We need the stiff core of a child's prosthetic foot, 2,000 a year. It carries load from the forefoot to a steel insert at the ankle, inside soft foam, in damp shoes.

Datum: bolt axis, z = 0 at the floor under the ball.

- Insert: top face at z = 47.3, the only face that the leg adapter may touch. Downward it has a flange 22 x 17.5 x 4.5 mm, a 16.5 mm round waist 4 mm high, and a tapered plate 33 x 17.5 x 8.5 mm, long sides fore and aft.
- A 13 mm bolt head rises to the insert from below.
- Fabric strip, glued underneath: flat from the nose to 24 mm behind it, z = 7 at the nose, rising 1.8 degrees rearward.
- Heel cushion underneath: its top climbs rearward at 29 degrees, through z = 17.9 on the axis.
- Ankle room above z = 40: 28 mm wide.

The foot rolls over the nose 76 mm ahead of the axis: 590 N standing, 1.2 times at each step, 2.5 times in a jump.

The jump puts 1,475 N x 0.076 m = 112 N m into the ankle, so the section has to be deep. I mould it in PA6-GF30 round the insert, which fills the neck between flange and plate and locks the two together.

A 4.4 mm blade with a middle ridge runs to a rounded cross bead, over which the foot rolls. Below it a belly takes the tension of toe-off, with a flange up to 34 mm wide along its lower edge. Two drafted channels, open downward, split the belly into three ribs; solid, it would sink and void.

The post is about 26 mm wide and leaves roughly 4 mm of nylon beside the steel. Its top stays 0.6 mm below the insert's face, so the adapter can't rest on plastic. An oval bore of 18.5 x 15.6 mm passes the bolt head. The underside is flat for the strip, then sweeps up over the cushion. Small bumps beside the post key the foam.

The part in FreeCAD (millimetres):

```python
"""Keel."""

import math
import FreeCAD as App
import Part
from FreeCAD import Vector

HEEL_RISE = 6
CLEARANCE = 41.3  # heel sole to mounting face
MOUNT_Z = HEEL_RISE + CLEARANCE
DRAFT = 1
TAPER = math.tan(math.radians(DRAFT))
HEEL_DOME = (8, 38)
KEEL_TOP_Z, LIP_EDGE = MOUNT_Z - 0.6, 0.8  # the insert stands proud of the rounded lip, so that the adapter seats on steel
BLADE_Z, BLADE_SLOPE = 29, 13.5  # middle plane of the blade, at the bolt
BLADE_LENGTH, BLADE_TAIL, BLADE_WIDTH, BLADE_THICK, BLADE_EDGE = 78, 21.5, 27, 4.4, 1.6
RIDGE_FOOT, RIDGE_TOP, RIDGE_HIGH, RIDGE_EDGE = 18, 12, 1.7, 4
BEAD_HIGH, BEAD_LONG, BEAD_RISE = 7.4, 5.5, 0.3  # the rise is that of its centre over the blade's
BEAD_ROWS = [(3, 1), (8, 0.96), (11.3, 0.84), (13.2, 0.62), (14, 0.35)]  # y, share of its full section
POST_ROWS = [  # front x, front z, back x, back z, half width, fullness in front; the ramp sweeps out along the ridge
    (-58, 17.2, 18.5, 31.8, 12.2, 2.6),
    (-50, 20.2, 20.3, 33.4, 12.4, 2.5),
    (-43, 22.9, 21.6, 35, 12.6, 2.4),
    (-37.5, 25.4, 22.3, 36.5, 12.6, 2.3),
    (-33.5, 28.5, 22.5, 38, 12.6, 2.2),
    (-30, 31.7, 22.1, 39.5, 12.6, 2.2),
    (-26, 34.9, 20.8, 41, 12.6, 2.3),
    (-21.3, 38.2, 18.5, 42.5, 12.6, 2.5),
    (-16.6, 42.3, 16, 43.8, 12.7, 2),
    (-17, 45, 15, 45.4, 12.9, 2),
    (-16.5, 48, 14.5, 48, 13, 2),
]
POST_BACK_FULL = 2.2  # at most
BUMPS, BUMP_Y = [(-15, 1.5), (-10.5, 1.8), (0.5, 2.4)], 11.7  # place along the blade, radius
BELLY_Z, BELLY_SLOPE = 7, 1.8  # the belly under the blade takes the tension of toe-off: its underside at the nose
RUN_OUT_Z, RUN_OUT_SLOPE, RUN_OUT_R = 18.2, 29, 62  # its underside at the bolt, and the sweep between the two
BELLY_FRONT_X, BELLY_TAIL, BELLY_WIDTH, BELLY_EDGE = -77.5, 20.3, 25.5, 1
CHORD_ROWS = [  # a flange widens its underside and fades out at both ends: x, middle z, half width
    (-74, 8.8, 11.8),
    (-68, 8.9, 12.9),
    (-60, 9.2, 15),
    (-52, 9.6, 16.5),
    (-44, 10, 17),
    (-35, 10.5, 16.4),
    (-26, 11.2, 15.6),
    (-18, 12.6, 14.8),
    (-10, 15.2, 14),
    (-2, 19, 13.2),
    (4, 22.2, 11.5),
]
CHORD_THICK, CHORD_FULL = 5.5, 4
CHANNEL_ROWS = [  # two channels core it from below and leave three ribs: x, inner y, outer y, roof z inside and outside
    (-74, 2.2, 7.4, 12.5, 11.3),
    (-66, 2.7, 7.2, 14.2, 13.2),
    (-45, 2.7, 7.2, 19.2, 18.2),
    (-38, 2.5, 7.2, 21.5, 20),
    (-31, 2, 7.3, 26.8, 23.5),
    (-24, 1.7, 7.5, 32.5, 28.5),
    (-19.3, 1.7, 7.5, 35, 33),
    (-17.4, 1.7, 8, 27.5, 29.5),
    (-12, 1.7, 8.3, 27.5, 27.5),
    (-10, 2.3, 8.4, 27.5, 27.5),
    (-8.6, 4.3, 8.1, 27.5, 27.5),
]
CHANNEL_DRAFT, CHANNEL_CORNER = 0.6, 1
GATE_X = 22  # small flat on the bulge at the back of the post
HEAD_ROOM, HEAD_ROOM_FULL = (-7, 11.5, 7.8), (4, 2)  # the bolt head's way through the belly: front x, back x, half width
FLANGE_LENGTH = 22
INSERT_WIDTH = 17.5  # over the flats of flange and plate: both are oblong like the post, which keeps an even wall round them
FLANGE_D, FLANGE_THICK, FLANGE_EDGE = 22.5, 4.5, 1.2  # as turned, before its oblong is milled
WAIST_D = 16.5
WAIST_CORNER = 1.5
INSERT_LENGTH = 17
ANCHOR_D, ANCHOR_THICK, ANCHOR_EDGE = 33, 8.5, 2  # takes the ankle's moment on its rounded ends
ANCHOR_LENGTH, ANCHOR_NOSE_R = 34, 6.5  # the outline to which it is milled tapers to both ends; its flanks take the twist
FLAT_X, ANCHOR_NOSE_X = (FLANGE_LENGTH - INSERT_WIDTH) / 2, ANCHOR_LENGTH / 2 - ANCHOR_NOSE_R  # where the flats end, and the centre of each nose
ANCHOR_TAPER = math.degrees(math.asin((INSERT_WIDTH / 2 - ANCHOR_NOSE_R) / (ANCHOR_NOSE_X - FLAT_X)))
HEEL_BOTTOM = HEEL_RISE + 0.5

X_AXIS, Y_AXIS, Z_AXIS = Vector(1, 0, 0), Vector(0, 1, 0), Vector(0, 0, 1)


def sloped(origin, degrees):
    """The plane through origin that climbs toward the heel."""
    return App.Placement(origin, App.Rotation(Y_AXIS, -degrees))


BLADE = sloped(Vector(0, 0, BLADE_Z), BLADE_SLOPE)
NOSE = BLADE.multVec(Vector(-BLADE_LENGTH, 0, 0))
BELT_SEAT = sloped(Vector(NOSE.x, 0, BELLY_Z), BELLY_SLOPE)
RUN_OUT = sloped(Vector(0, 0, RUN_OUT_Z), RUN_OUT_SLOPE)


def height(plane, x):
    """The z of a sloped plane at x."""
    along = plane.Rotation.multVec(X_AXIS)
    return plane.Base.z + (x - plane.Base.x) * along.z / along.x


def placed(shape, placement):
    """A copy of the shape, moved from the origin to the placement."""
    return shape.transformed(placement.toMatrix())


def trim(shape, plane):
    """What is left of the shape below a plane."""
    return shape.cut(placed(Part.makeBox(400, 400, 200, Vector(-200, -200, 0)), plane))


def smooth_loft(sections):
    """A solid that runs smoothly through all sections."""
    return Part.makeLoft(sections, True, False, False, 8)


def egg(front, back, half, full=(2, 2)):
    """A closed outline from front to back along X, widest at x = 0."""
    points = []
    for k in range(24):
        c, s = math.cos(k * math.tau / 24), math.sin(k * math.tau / 24)
        fullness = full[c > 0]
        reach = (abs(c) ** fullness + abs(s) ** fullness) ** (-1 / fullness)
        points.append(Vector(abs(back if c > 0 else front) * c * reach, half * s * reach, 0))
    curve = Part.BSplineCurve()
    curve.interpolate(Points=points, PeriodicFlag=True, Parameters=[float(k) for k in range(25)])
    return Part.Wire([curve.toShape()])


def rounded(points, radii):
    """A closed outline with straight sides and a radius at each corner, 0 for a sharp one."""
    corners = []
    for k, (point, radius) in enumerate(zip(points, radii)):
        if not radius:
            corners.append((point, None, point))
            continue
        before = (points[k - 1] - point).normalize()
        after = (points[(k + 1) % len(points)] - point).normalize()
        half = before.getAngle(after) / 2
        reach = radius / math.tan(half)
        middle = point + (before + after).normalize() * (radius / math.sin(half) - radius)
        corners.append((point + before * reach, middle, point + after * reach))
    edges = []
    for k, (start, middle, end) in enumerate(corners):
        if middle is not None:
            edges.append(Part.Arc(start, middle, end).toShape())
        edges.append(Part.LineSegment(end, corners[(k + 1) % len(corners)][0]).toShape())
    return Part.Wire(edges)


def d_outline(front, length, half):
    """Straight sides from a flat front, and a back of half an ellipse."""
    sides = Part.makePolygon([Vector(0, half, 0), Vector(front, half, 0), Vector(front, -half, 0), Vector(0, -half, 0)])
    back = Part.ArcOfEllipse(Part.Ellipse(Vector(0, 0, 0), length, half), -math.pi / 2, math.pi / 2)
    return Part.Wire(sides.Edges + [back.toShape()])


def channels():
    """What the mould cores out from below. The channels end round, a wall's width short of the head room."""
    mouth, taper = BELLY_Z - 1, math.tan(math.radians(CHANNEL_DRAFT))
    peak = max(CHANNEL_ROWS, key=lambda row: row[3])[0]
    sections = []
    for x, inner, outer, roof_inside, roof_outside in CHANNEL_ROWS:
        inward = 1 if x < peak else -1
        corners = [(inner, mouth, 1), (outer, mouth, -1), (outer, roof_outside, -1), (inner, roof_inside, 1)]
        points = [Vector(x + inward * (z - mouth) * taper, y + way * (z - mouth) * taper, z) for y, z, way in corners]
        sections.append(rounded(points, (0, 0, CHANNEL_CORNER, CHANNEL_CORNER)))
    channel = Part.makeLoft(sections, True, True).removeSplitter()
    return [channel, channel.mirror(Vector(0, 0, 0), Y_AXIS)]


def over_underside():
    """The room above the belly's underside: flat where the belting lies on it, then sweeping up past the bore to the tail."""
    front, back = BELLY_FRONT_X - 1, HEEL_DOME[1] + 1
    at_front = height(RUN_OUT, front) - height(BELT_SEAT, front)
    at_back = height(RUN_OUT, back) - height(BELT_SEAT, back)
    knee = (front * at_back - back * at_front) / (at_back - at_front)
    side = [(front, height(BELT_SEAT, front)), (knee, height(BELT_SEAT, knee)), (back, height(RUN_OUT, back)), (back, MOUNT_Z), (front, MOUNT_Z)]
    outline = rounded([Vector(x, -2 * BLADE_WIDTH, z) for x, z in side], (0, RUN_OUT_R, 0, 0, 0))
    return Part.Face(outline).extrude(Vector(0, 4 * BLADE_WIDTH, 0))


def faces_down(face):
    """Whether the middle of a face looks down."""
    u0, u1, v0, v1 = face.ParameterRange
    return face.normalAt((u0 + u1) / 2, (v0 + v1) / 2).z < -0.5


def belly():
    """The body under the blade, and the flange that widens it where it is most strained."""
    sections = []
    for z in (0, MOUNT_Z):
        grow = (z - RUN_OUT_Z) * TAPER
        sections.append(d_outline(BELLY_FRONT_X, BELLY_TAIL + grow, BELLY_WIDTH / 2 + grow).translated(Vector(0, 0, z)))
    room = over_underside()
    body = Part.makeLoft(sections, True, True).common(room)
    under = [f for f in body.Faces if faces_down(f)]
    rim = [e for f in under for e in f.Edges if sum(any(e.isSame(o) for o in other.Edges) for other in under) == 1]
    body = body.makeFillet(BELLY_EDGE, rim)
    chord = smooth_loft([
        placed(egg(-CHORD_THICK / 2, CHORD_THICK / 2, half, (CHORD_FULL, CHORD_FULL)), App.Placement(Vector(x, 0, z), App.Rotation(Y_AXIS, 90)))
        for x, z, half in CHORD_ROWS
    ])
    body = body.fuse(chord).common(room).removeSplitter()
    return trim(body, BLADE)


def nose_bead():
    """The rounded cross bead that the foot rolls over."""
    sections = []
    for y, share in sorted((side * y, share) for y, share in BEAD_ROWS for side in (-1, 1)):
        section = egg(-share * BEAD_LONG / 2, share * BEAD_LONG / 2, share * BEAD_HIGH / 2)
        sections.append(placed(section, App.Placement(Vector(0, y, 0), App.Rotation(X_AXIS, 90))))
    return smooth_loft(sections)


def keel_outside():
    """The keel's outer form, solid."""
    # blade
    outline = Part.Face(d_outline(-BLADE_LENGTH, BLADE_TAIL, BLADE_WIDTH / 2))
    blade = outline.extrude(Vector(0, 0, BLADE_THICK / 2)).fuse(outline.extrude(Vector(0, 0, -BLADE_THICK / 2))).removeSplitter()
    blade = blade.makeFillet(BLADE_EDGE, [
        e for e in blade.Edges
        if abs(abs(e.CenterOfMass.z) - BLADE_THICK / 2) < 1e-3 and e.CenterOfMass.x > -BLADE_LENGTH + 1e-3
    ])
    # middle ridge
    foot, top = BLADE_THICK / 2, BLADE_THICK / 2 + RIDGE_HIGH
    profile = [(-RIDGE_FOOT / 2, 0), (RIDGE_FOOT / 2, 0), (RIDGE_FOOT / 2, foot), (RIDGE_TOP / 2, top), (-RIDGE_TOP / 2, top), (-RIDGE_FOOT / 2, foot)]
    ridge = Part.Face(rounded([Vector(-BLADE_LENGTH, y, z) for y, z in profile], (0, 0, 0, RIDGE_EDGE, RIDGE_EDGE, 0)))
    ridge = ridge.extrude(Vector(BLADE_LENGTH, 0, 0))
    keel = placed(blade.fuse(ridge).removeSplitter(), BLADE)
    # post with its ramp, neck and lip
    sections = []
    for front_x, front_z, back_x, back_z, half, full in POST_ROWS:
        slope = math.atan2(back_z - front_z, back_x - front_x)
        plane = sloped(Vector(0, 0, back_z - back_x * math.tan(slope)), math.degrees(slope))
        section = egg(front_x / math.cos(slope), back_x / math.cos(slope), half, (full, min(full, POST_BACK_FULL)))
        sections.append(placed(section, plane))
    post = trim(smooth_loft(sections), App.Placement(Vector(0, 0, KEEL_TOP_Z), App.Rotation()))
    post = post.makeFillet(LIP_EDGE, [e for e in post.Edges if e.CenterOfMass.z > KEEL_TOP_Z - 1e-3])
    post = trim(post, App.Placement(Vector(GATE_X, 0, 0), App.Rotation(Y_AXIS, 90)))
    keel = keel.fuse(post)
    # cross bead at the nose
    keel = keel.fuse(nose_bead().translated(NOSE + Vector(0, 0, BEAD_RISE)))
    # bumps that key the foam
    for along, radius in BUMPS:
        for side in (-1, 1):
            place = App.Placement(Vector(along, side * BUMP_Y, BLADE_THICK / 2 + radius / 8), App.Rotation(X_AXIS, -side * 45))
            keel = keel.fuse(placed(Part.makeSphere(radius), BLADE * place))
    # belly under the blade
    return keel.fuse(belly())


def keel_form():
    """The keel as the foam meets it: cored, but without its bores."""
    return keel_outside().cut(channels())


def head_room():
    """The oval bore under the insert in which the bolt's head rises."""
    front, back, half = HEAD_ROOM
    top = MOUNT_Z - INSERT_LENGTH
    flare = (top - HEEL_BOTTOM) * TAPER / 2
    return smooth_loft([
        egg(front - flare, back + flare, half + flare, HEAD_ROOM_FULL).translated(Vector(0, 0, HEEL_BOTTOM)),
        egg(front, back, half, HEAD_ROOM_FULL).translated(Vector(0, 0, top)),
    ])


def both_ends(curves):
    """The face inside an outline of which the curves are one half, and the same turned by 180 degrees the other."""
    edges = [curve.toShape() for curve in curves]
    return Part.Face(Part.Wire(edges + [e.rotated(Vector(0, 0, 0), Z_AXIS, 180) for e in edges]))


def anchor_outline():
    """The anchor plate from above: short flats, and flanks that taper to a round nose at each end."""
    def on_arc(x, radius, degrees):
        angle = math.radians(degrees)
        return Vector(x + radius * math.cos(angle), radius * math.sin(angle), 0)

    half, end = INSERT_WIDTH / 2, 90 - ANCHOR_TAPER
    shoulder = [on_arc(FLAT_X, half, a) for a in (90, 90 - ANCHOR_TAPER / 2, end)]
    nose = [on_arc(ANCHOR_NOSE_X, ANCHOR_NOSE_R, a) for a in (end, 0, -end)]
    far_shoulder = [on_arc(FLAT_X, half, a) for a in (-end, ANCHOR_TAPER / 2 - 90, -90)]
    return both_ends([
        Part.LineSegment(Vector(-FLAT_X, half, 0), shoulder[0]),
        Part.Arc(*shoulder),
        Part.LineSegment(shoulder[2], nose[0]),
        Part.Arc(*nose),
        Part.LineSegment(nose[2], far_shoulder[0]),
        Part.Arc(*far_shoulder),
    ])


def flange_outline():
    """The flange from above: an oblong with round ends."""
    half = INSERT_WIDTH / 2
    return both_ends([
        Part.LineSegment(Vector(-FLAT_X, half, 0), Vector(FLAT_X, half, 0)),
        Part.Arc(Vector(FLAT_X, half, 0), Vector(FLANGE_LENGTH / 2, 0, 0), Vector(FLAT_X, -half, 0)),
    ])


def insert_blank():
    """The insert's outside, with its top face at z = 0."""
    flange, waist, anchor, anchor_top = FLANGE_D / 2, WAIST_D / 2, ANCHOR_D / 2, ANCHOR_THICK - INSERT_LENGTH
    profile = [  # radius, z, corner
        (0, 0, 0),
        (0, -INSERT_LENGTH, 0),
        (anchor, -INSERT_LENGTH, ANCHOR_EDGE),
        (anchor, anchor_top, ANCHOR_EDGE),
        (waist, anchor_top, WAIST_CORNER),
        (waist, -FLANGE_THICK, WAIST_CORNER),
        (flange, -FLANGE_THICK, FLANGE_EDGE),
        (flange, 0, 0),
    ]
    outline = rounded([Vector(r, 0, z) for r, z, corner in profile], [corner for r, z, corner in profile])
    blank = Part.Face(outline).revolve(Vector(0, 0, 0), Z_AXIS, 360)

    bottom, high = Vector(0, 0, -INSERT_LENGTH), ANCHOR_THICK + WAIST_CORNER
    plate = anchor_outline().translated(bottom).extrude(Vector(0, 0, high))
    blank = blank.cut(Part.makeCylinder(ANCHOR_LENGTH, high, bottom).cut(plate))

    high = FLANGE_THICK + WAIST_CORNER
    bottom = Vector(0, 0, -high)
    oblong = flange_outline().translated(bottom).extrude(Vector(0, 0, high))
    return blank.cut(Part.makeCylinder(FLANGE_D, high, bottom).cut(oblong))


keel = keel_form()
keel = keel.cut(insert_blank().translated(Vector(0, 0, MOUNT_Z)))
keel = keel.cut(head_room())

result = keel
Part.show(result)
```
